The body of a two-finger gripper holds a linear actuator and the fixed ends of the finger links. Use as datum the point of its mounting face on the centre line and at the actuator's mid-thickness, with Y toward the fingers and Z up, toward the cover.

The actuator is 19 mm wide, 18 mm thick and 41 mm long, starts at Y = 9 mm and has a 5 mm rod on the centre line. It pulls with 140 N to close the fingers. A plug 5.9 mm across enters its +X side at Y = 20, and the same side has an M2.5 thread at Y = 14, 5 mm above mid-thickness. The links turn on 3 mm pins at X = ±30, Y = 80 and X = ±20, Y = 86, in a space 18 mm thick, and a separate flat cover carries the pins' other ends.

Four M3 screws hold the mounting face, at X = ±11 and at 8 mm below and 5 mm above the actuator's mid-thickness. It works over food in steam. We build 1,000 a year.

Pin positions and actuator pocket must agree, so they are cut in one block of 6061-T6, milled and black anodised. The open side faces the cover, and the mechanism is laid in from there.

A 4 mm cheek spans the whole outline and widens to two ears for the pins. Its holes are reamed to 2.98 mm, so the pins press in.

On the cheek stands a box 30 mm wide and 53 mm long, with the pocket cut through to the cheek. Its side walls are about 5.5 mm thick, enough for the cover's M2 threads and a countersunk screw into the actuator.

Closing pulls the actuator against the front wall, which is 2.95 mm thick and notched 7 mm wide for the rod. Each side of the notch takes 70 N about 3 mm from its root, on a section of 12.5 × 2.95 mm: 12 MPa. The notch is open at the top, so actuator and rod drop in together.

CAD program (OpenSCAD, mm):

```openscad
// Gripper body.

$fn = 96;

eps = 0.01;

PRESS = 0.02;
PITCH = [[2, 0.4], [2.5, 0.45], [3, 0.5], [4, 0.7], [5, 0.8], [6, 1]];
CLEARANCE = [[2, 2.2], [2.5, 2.7], [3, 3.2], [4, 4.3]];
SUNK_HEAD = 2.24;
SUNK_BY = 0.1;
GRIP_W = 30;
GRIP_T = 26;
GRIP_BOX = 53;
CHEEK = 4;
EAR = 6;
OUTER_PIVOT = [30, 80];
INNER_PIVOT = [20, 86];
PIN = 3;
ACTUATOR_W = 19;
ACTUATOR_Z = 9;
ACTUATOR_L = 41;
ROD_D = 5;
GRIP_PLUG_Z = 20;
ACTUATOR_SCREW_AT = [14, 5];
SLOT = GRIP_T - 2 * CHEEK;


// Points of the arc of radius r that rounds corner p between its neighbours a and b.
function fillet(a, p, b, r) =
    r == 0 ? [p] :
    let (
        u = (a - p) / norm(a - p),
        v = (b - p) / norm(b - p),
        half = acos(u * v) / 2,
        centre = p + (u + v) / norm(u + v) * r / sin(half),
        start = p + u * r / tan(half) - centre,
        sweep = sign(cross(v, u)) * (180 - 2 * half),
        n = ceil($fn * abs(sweep) / 360)
    )
    [for (i = [0 : n])
        let (t = sweep * i / n)
        centre + [start.x * cos(t) - start.y * sin(t), start.x * sin(t) + start.y * cos(t)]];


// Holes run down from z = 0; wall lists the corners (radius, z) of the stepped face.
module drill(wall, d, depth) {
    rotate_extrude()
        polygon(concat([[0, 0.2], [wall[0].x, 0.2]], wall, [[0, -depth - 0.3 * d]]));
}

module plain(d, depth) {
    drill([[d / 2, 0], [d / 2, -depth]], d, depth);
}

module reamed(d, depth) {
    plain(d, depth + 1);
}

module sunk(m, length) {
    d = lookup(m, CLEARANCE);
    depth = length + 0.5;
    sink = SUNK_HEAD * m + 2 * SUNK_BY;
    drill([[sink / 2 + 0.02, 0.02], [d / 2, (d - sink) / 2], [d / 2, -depth]], d, depth);
}

module tapped(m, length) {
    pitch = lookup(m, PITCH);
    d = m - pitch;
    depth = length + 3.6 * pitch;
    tap_depth = length + 2 * pitch;
    drill([[m / 2, 0], [m / 2, -tap_depth], [d / 2, -tap_depth], [d / 2, -depth]], d, depth);
}


module gripper_feet() {
    for (x = [-11, 11], z = [-8, 5])
        translate([x, 0, z]) rotate([90, 0, 0]) children();
}

module cheek_outline() {
    x = OUTER_PIVOT.x;
    y = OUTER_PIVOT.y;
    w = GRIP_W / 2;
    // x, y, corner radius
    half = [
        [w, 0, 0],
        [w, y - 15, 20],
        [x + EAR, y - 4, EAR - 0.5],
        [x + EAR, y + 3.5, EAR - 0.5],
        [INNER_PIVOT.x + 1, INNER_PIVOT.y + 5.5, EAR - 0.5]
    ];
    corners = concat(half, [for (i = [len(half) - 1 : -1 : 0]) [-half[i].x, half[i].y, half[i].z]]);
    n = len(corners);
    points = [for (c = corners) [c.x, c.y]];
    polygon([for (i = [0 : n - 1])
        each fillet(points[(i + n - 1) % n], points[i], points[(i + 1) % n], corners[i].z)]);
}

module gripper_pocket() {
    r = 3.2;
    translate([0, ACTUATOR_Z + ACTUATOR_L / 2])
        offset(r = r)
            square([ACTUATOR_W + 0.1 - 2 * r, ACTUATOR_L + 0.1 - 2 * r], center = true);
}

module pivots(z) {
    for (side = [-1, 1], p = [OUTER_PIVOT, INNER_PIVOT])
        translate([side * p.x, p.y, z]) children();
}

module cover_screws(z) {
    for (side = [-1, 1], y = [ACTUATOR_Z + 1, GRIP_BOX - 4])
        translate([side * (GRIP_W + ACTUATOR_W) / 4, y, z]) children();
}

module gripper_body_holes() {
    pivots(-SLOT / 2) reamed(PIN - PRESS, CHEEK);
    cover_screws(SLOT / 2) tapped(2, 4.1);
    gripper_feet() tapped(3, 5.5);
    translate([GRIP_W / 2, GRIP_PLUG_Z, 0]) rotate([0, 90, 0])
        plain(6, (GRIP_W - ACTUATOR_W) / 2 + 0.5);
    translate([GRIP_W / 2, ACTUATOR_SCREW_AT.x, ACTUATOR_SCREW_AT.y]) rotate([0, 90, 0])
        sunk(2.5, (GRIP_W - ACTUATOR_W) / 2);
}


difference() {
    union() {
        translate([0, 0, -GRIP_T / 2])
            linear_extrude(CHEEK) cheek_outline();
        translate([-GRIP_W / 2, 0, -SLOT / 2 - 1])
            cube([GRIP_W, GRIP_BOX, SLOT + 1]);
    }
    translate([0, 0, -SLOT / 2])
        linear_extrude(SLOT + eps) gripper_pocket();
    // the rod drops into this notch
    translate([-(ROD_D + 2) / 2, GRIP_BOX - 5, -ROD_D / 2 - 1])
        cube([ROD_D + 2, 10, SLOT]);
    gripper_body_holes();
}
```
